A palm-sized walking robot has a side rail that carries its crank and leg shafts and holds the motor's mount.

Positions are along the rail from the crank's axis; all the axes lie on one line.
- At 0: the crank, 1.1 mm wire, turns at 60 rpm.
- At ±35 mm: two fixed hip shafts of the same wire.
- At ±17.5 mm: M2 screws clamp the robot's floor to the inner face and carry the motor outside.
- Soft tubes of 3 mm outside diameter on the wires bear against the rail's faces and stop them sliding.
- A drive hub turns on the crank from 1.5 mm outside the rail's inner face.
- Worst load: 6 N from the crank in any direction across its axis, when a leg is held.
- Dry indoor use; 100 a year.

Everything sits on one line, so a narrow strip does the job. It is routed from 1 mm PVC sheet, which leaves 0.5 mm to the hub and needs no tooling.

The crank runs directly in the plastic. Its hole is 1.2 mm, and 6 N on 1.1 × 1 mm is 5.5 MPa, low enough for PVC at this slow speed. The hip shafts don't turn, but get the same hole. The M2 screws get 2.1 mm.

The rail is 10 mm high. With 6 N midway between screws 35 mm apart, the moment is 6 × 35 / 4 = 53 N mm, and the stress at the crank hole is about 3 MPa. A length of 82 mm leaves 5.4 mm of material beyond each hip hole. The four corners are clipped by 2 mm.

The outline is symmetrical, so the rail can't be fitted the wrong way round.

CAD program (CadQuery, mm):

```python
"""Motor rail."""

import cadquery as cq

SHEET = 1  # white rigid PVC
SCREW_HOLE = 2.1
SHAFT_HOLE = 1.2  # for the crank and the hip shafts
HIP_X = 35
RAIL_L, RAIL_H, RAIL_CLIP = 82, 10, 2
FRAME_SCREW_X = 17.5

result = (
    cq.Workplane("XY")
    .rect(RAIL_L, RAIL_H)
    .extrude(SHEET)
    .edges("|Z")
    .chamfer(RAIL_CLIP)
    .cut(
        cq.Workplane("XY")
        .pushPoints([(-HIP_X, 0), (0, 0), (HIP_X, 0)])
        .circle(SHAFT_HOLE / 2)
        .extrude(SHEET)
    )
    .cut(
        cq.Workplane("XY")
        .pushPoints([(-FRAME_SCREW_X, 0), (FRAME_SCREW_X, 0)])
        .circle(SCREW_HOLE / 2)
        .extrude(SHEET)
    )
)
```
